Fingertips turn this knob to raise and lower the fence of a biscuit joiner. One turn moves the fence 30 mm, so fine setting matters. Distances run forward from the face of the fence's boss.

- It is fixed for good to a steel shaft, 5.8 mm across, whose end lies 8.9 mm out.
- A spring washer, 11.5 mm outside, fills the first 0.9 mm and presses on the knob's back with about 20 N.
- A rib of the fence runs beside the knob, 13.9 mm from the shaft's axis; the front is open.
- If the fence is still clamped, the fingers may put 0.5 N m on the knob.
- Dusty hands, occasional knocks.
- 40,000 a year.

Fine setting wants the largest radius that the rib allows. At 13 mm the lobes clear the rib by 0.9 mm, and 1 mm of fence height takes 2.7 mm of movement at the rim.

The knob is moulded in PA6-GF30 over the knurled end of the shaft, which saves a screw and cannot work loose. The shaft is gripped over 8 mm: 0.5 N m is 172 N at its surface, or 1.2 MPa over π × 5.8 × 8 mm².

Four lobes give dusty fingers something to push against. They are 7 mm thick and cored from behind, which leaves a 2.5 mm front and avoids sink marks. An 11 mm hub holds the lobes 3.5 mm off the washer, so fingertips reach behind them.

The part in CadQuery (millimetres):

```python
"""Height knob."""

from math import cos, radians, sin
import cadquery as cq

MOULD_DRAFT = 1
WALL = 2.5
SHAFT_D = 6
SHAFT_PLAY = 0.2
HEIGHT_KNOB_R = 13
KNOB_T = 7
KNOB_HUB = 3.5


def polar(r, angle):
    return r * cos(radians(angle)), r * sin(radians(angle))


def lobed(lobes, tip, valley, flat):
    """A knob's outline: round tips 2 x flat degrees wide, with scoops between them."""
    half = 180 / lobes
    outline = cq.Workplane("XY").moveTo(*polar(tip - 1, -flat))
    for a in (2 * half * k for k in range(lobes)):
        outline = (
            outline
            .threePointArc(polar(tip, a), polar(tip - 1, a + flat))
            .threePointArc(polar(valley, a + half), polar(tip - 1, a + 2 * half - flat))
        )
    return cq.Sketch().face(outline.close().val()).vertices().fillet(1.5)


SHAFT_KNURLED = 8  # Knurled where the knob is moulded on.

r = HEIGHT_KNOB_R
hub_d = 11
floor = KNOB_HUB + KNOB_T - WALL

# Origin in the hub's face. The lobes are cored from behind, and the hub is moulded round its insert.
result = (
    cq.Workplane("XY", origin=(0, 0, KNOB_HUB))
    .placeSketch(lobed(4, r, 0.64 * r, 11))
    .extrude(KNOB_T, taper=2)
    .faces(">Z").edges().fillet(0.8)
)

pocket_outline = (
    cq.Sketch()
    .polygon([
        (hub_d / 2 + 0.1, -3.7),
        (r - 2.2, -1.2),
        (r - 2.2, 1.2),
        (hub_d / 2 + 0.1, 3.7),
        (hub_d / 2 + 0.1, -3.7),
    ])
    .vertices().fillet(0.8)
)
pocket = (
    cq.Workplane("XY", origin=(0, 0, KNOB_HUB))
    .placeSketch(pocket_outline)
    .extrude(KNOB_T - WALL, taper=MOULD_DRAFT)
    .faces(">Z").edges().fillet(0.5)
)
for k in range(4):
    result = result.cut(pocket.rotate((0, 0, 0), (0, 0, 1), 90 * k))

hub = cq.Workplane("YX", origin=(0, 0, floor)).circle(hub_d / 2).extrude(floor, taper=MOULD_DRAFT)
insert = cq.Workplane("XY").circle((SHAFT_D - SHAFT_PLAY) / 2).extrude(SHAFT_KNURLED)

result = result.union(hub).cut(insert)
```
